- End wall of an electrics box that sits across the two frame rails of a mower.
- Datum: the lower front corner of the box, level with the rail's top; x to the rear.
- The box's floor and its front and rear walls end against this part. They span x 0 to 152.
- The lid's inside is 142 mm up as far as x 75, then falls at 43.5°. A foam strip under it needs a 2.8 mm gap.
- The rail is 40 mm high, with M5 threads at x -11, 24 and 96, 12 mm down.
- A 0.65 kg motor controller hangs inside on four M5: x 31 and 103 at 74 mm up, x 49 and 85 at 107 mm up.
- The moving track passes 12 mm outside the inner face.
- The box weighs about 12 kg; rain, hosing and vibration.

This wall does three jobs: it closes the box, holds a motor controller and fixes the box to the rail. One flat sheet can do all three, so there is no separate mounting bracket.

I cut it from 2 mm DC01, which leaves 10 mm to the track. The upper edge runs parallel to the lid, 2.8 mm beneath it, along both the flat and the slope, so the foam is squeezed evenly.

Below the floor the sheet carries on as an apron, 51 mm down over the rail's outer face. It reaches 23 mm ahead of the box to take in the front screw. Three 5.5 mm holes match the rail's threads. With both sides, six screws can carry the whole 12 kg box, about 20 N each at rest.

Four more 5.5 mm holes take the controller, so its heat can pass into the wall. The sheet has no bends and fits either end. It is welded to the tray.

The part in build123d (millimetres):

```python
"""Box side."""

import math
from build123d import *

RAIL = 40
RAIL_Z = 277
BOX_T = 2
BOX_FRONT, BOX_REAR, BOX_TOP, BOX_RIDGE, BOX_EAVE, BOX_LOW, BOX_NOSE = 348, 500, 441, 423, 365, 246, 325
BOX_SCREW_X, BOX_SCREW_Z = (337, 372, 444), 285
LID_LIP = 24
LID_PLAY = 1
SEAL_GAP = 2.8
CONTROLLER_X = 415
CONTROLLER_Z = 374
CONTROLLER_SCREWS = [(-36, -3), (-18, 30), (18, 30), (36, -3)]
CLEAR = {3: 3.4, 4: 4.5, 5: 5.5, 6: 6.6, 8: 9, 10: 11, 12: 13}


def sin(angle):
    return math.sin(math.radians(angle))


def cos(angle):
    return math.cos(math.radians(angle))


def step(start, length, angle):
    """The point that lies so far from start, in that direction."""
    return start[0] + length * cos(angle), start[1] + length * sin(angle)


def bearing_of(a, b):
    return math.degrees(math.atan2(b[1] - a[1], b[0] - a[0]))


RAIL_TOP = RAIL_Z + RAIL / 2
LID_FRONT = BOX_FRONT - LID_PLAY
LID_REAR = BOX_REAR + LID_PLAY
LID_PATH = [(LID_FRONT - BOX_T / 2, BOX_TOP - LID_LIP), (LID_FRONT - BOX_T / 2, BOX_TOP - BOX_T / 2), (BOX_RIDGE, BOX_TOP - BOX_T / 2),
            (LID_REAR + BOX_T / 2, BOX_EAVE), (LID_REAR + BOX_T / 2, BOX_EAVE - LID_LIP)]
LID_SLOPE = bearing_of(LID_PATH[2], LID_PATH[3])


def outline(points, radius=0):
    """A polygon with its corners rounded."""
    area = sum(a[0] * b[1] - a[1] * b[0] for a, b in zip(points, points[1:] + points[:1]))
    with BuildSketch(mode=Mode.PRIVATE) as shape:
        Polygon(*(points if area > 0 else points[::-1]), align=None)
        if radius:
            fillet(shape.vertices(), radius)
    return shape.sketch


def holes(places, diameter):
    with BuildSketch(mode=Mode.PRIVATE) as pattern:
        with Locations(*places):
            Circle(diameter / 2)
    return pattern.sketch


def boxed(points):
    return [(x - BOX_FRONT, z - RAIL_TOP) for x, z in points]


def under_lid(gap, front, rear):
    """The line that runs so far beneath the lid's top and slope, from one x to another."""
    ridge = step(LID_PATH[2], (BOX_T / 2 + gap) / cos(LID_SLOPE / 2), LID_SLOPE / 2 - 90)
    return boxed([(front, ridge[1]), ridge, step(ridge, (rear - ridge[0]) / cos(LID_SLOPE), LID_SLOPE)])


skirt = [(BOX_REAR, RAIL_TOP), (BOX_REAR - 10, BOX_LOW), (BOX_NOSE, BOX_LOW), (BOX_NOSE, RAIL_TOP), (BOX_FRONT, RAIL_TOP + 4)]
with BuildPart() as side:
    with BuildSketch(Plane.XZ):
        add(outline(under_lid(SEAL_GAP, BOX_FRONT, BOX_REAR) + boxed(skirt), 1))
        add(holes(boxed([(x, BOX_SCREW_Z) for x in BOX_SCREW_X]), CLEAR[5]), mode=Mode.SUBTRACT)
        add(holes(boxed([(CONTROLLER_X + u, CONTROLLER_Z + v) for u, v in CONTROLLER_SCREWS]), CLEAR[5]), mode=Mode.SUBTRACT)
    extrude(amount=BOX_T / 2, both=True)

result = side.part
```
